- Braces the upright plate of a moving bridge against its foot. Each of the two feet has two, and one design must fit all four places: 240 a year.
- Datum: the corner between the plate's back and the foot's top; Y rearward, Z up.
- Plate: 175 mm high, with holes for M6 screws from the front at Z 10, 85 and 160.
- Foot: reaches back to Y 125, with M6 threads at Y 27 and 112.
- At Y 112.5 another screw's head, 10 mm wide, stands 13 mm to one side of the gusset's middle.
- Two 4.2 mm cables cross the gusset between Y 27 and 46, at Z 40 and 55.
- Load: 1.65 kN along Y, either way, at Z 87.5, when dampers stop the bridge. The plate must stay upright and stiff, and the mass moves with the bridge.

Stiffness at little mass calls for a triangle, so the gusset is a frame milled from 12.5 mm thick 6061-T6 and anodised. It is the same on both faces and fits all four places.

A 15 mm upright lies on the plate, a 15 mm bar lies on the foot, and a 20 mm strut at 62.5° joins them. The load acts at half height, so half of it, 825 N, reaches the top. The strut then carries 825 / cos 62.5° = 1.8 kN, or 7 MPa on 20 × 12.5 mm.

A 13 mm rung divides the opening into two windows. The cables pass through the lower one.

Both foot screws stand on the 15 mm bar. The inner one sits in the lower window. For the outer one the bar runs 15 mm past the strut's foot, so a key reaches it from straight above. The corner beside it has only 2.6 mm radius, which keeps clear of the 10 mm head.

The part in FreeCAD (millimetres):

```python
"""Gusset."""

import math
import FreeCAD as App
import Part
from FreeCAD import Vector

TIGHT_R = 2.6
PLATE_T = 12.5
BRIDGE_H = 175
GUSSET_L, GUSSET_TOP_L, GUSSET_TOE_Y = 119, 25, 104
GUSSET_ANGLE, GUSSET_R = 62.5, 6
GUSSET_BAR, GUSSET_STRUT, GUSSET_RUNG = 15, 20, (66.5, 79.5)  # the frame round its two windows
GUSSET_SCREW_Z, GUSSET_FOOT_Y = (10, 85, 160), (27, 112)
PITCH = {2.5: 0.45, 3: 0.5, 4: 0.7, 5: 0.8, 6: 1, 10: 1, 12: 1, 17: 1}
CLEAR = {2.5: 2.7, 3: 3.4, 4: 4.5, 5: 5.5, 6: 6.6}
NY = Vector(0, -1, 0)
DOWN = Vector(0, 0, -1)


def profile(corners):
    """An outline of (y, z) or (y, z, radius) corners, extruded over the plate's thickness."""
    points = [Vector(-PLATE_T / 2, c[0], c[1]) for c in corners]
    outline = Part.Face(Part.makePolygon(points + points[:1]))
    solid = outline.extrude(Vector(PLATE_T, 0, 0))
    for y, z, radius in (c for c in corners if len(c) == 3):
        edges = [e for e in solid.Edges if e.CenterOfMass.isEqual(Vector(0, y, z), 1e-4)]
        solid = solid.makeFillet(radius, edges)
    return solid


def drill(face, points, d, depth):
    """Holes in the face that looks along `face`."""
    return [Part.makeCylinder(d / 2, depth, p, face * -1) for p in points]


def tap(face, points, d, depth):
    """Blind threads, drilled three pitches deeper."""
    core, drilled = (d - PITCH[d]) / 2, depth + 3 * PITCH[d]
    inward = face * -1
    holes = []
    for p in points:
        thread = Part.makeCylinder(d / 2, depth, p, inward)
        bottom = Part.makeCylinder(core, drilled, p, inward)
        point = Part.makeCone(core, 0, 0.6 * core, p + inward * drilled, inward)
        holes.append(thread.multiFuse([bottom, point]))
    return holes


angle, r, bar = math.radians(GUSSET_ANGLE), GUSSET_R, GUSSET_BAR
window_top_y = GUSSET_TOP_L - GUSSET_STRUT / math.sin(angle)


def on_strut(z):
    return window_top_y + (BRIDGE_H - z) / math.tan(angle), z, r


part = profile([(0, 0), (GUSSET_L, 0), (GUSSET_L, bar), (GUSSET_TOE_Y, bar, TIGHT_R),
                (GUSSET_TOE_Y, BRIDGE_H - (GUSSET_TOE_Y - GUSSET_TOP_L) * math.tan(angle)),
                (GUSSET_TOP_L, BRIDGE_H, r), (0, BRIDGE_H)])
low, high = GUSSET_RUNG
part = part.cut(profile([(bar, bar, r), on_strut(bar), on_strut(low), (bar, low, r)]))
part = part.cut(profile([(bar, high, r), on_strut(high),
                         on_strut(BRIDGE_H - (bar - window_top_y) * math.tan(angle))]))

holes = tap(NY, [Vector(0, 0, z) for z in GUSSET_SCREW_Z[::2]], 6, 12)
holes += drill(NY, [Vector(0, 0, GUSSET_SCREW_Z[1])], 6, bar + r)
holes += drill(DOWN, [Vector(0, y, 0) for y in GUSSET_FOOT_Y], CLEAR[6], bar)
for hole in holes:
    part = part.cut(hole)

result = part
Part.show(result)
```
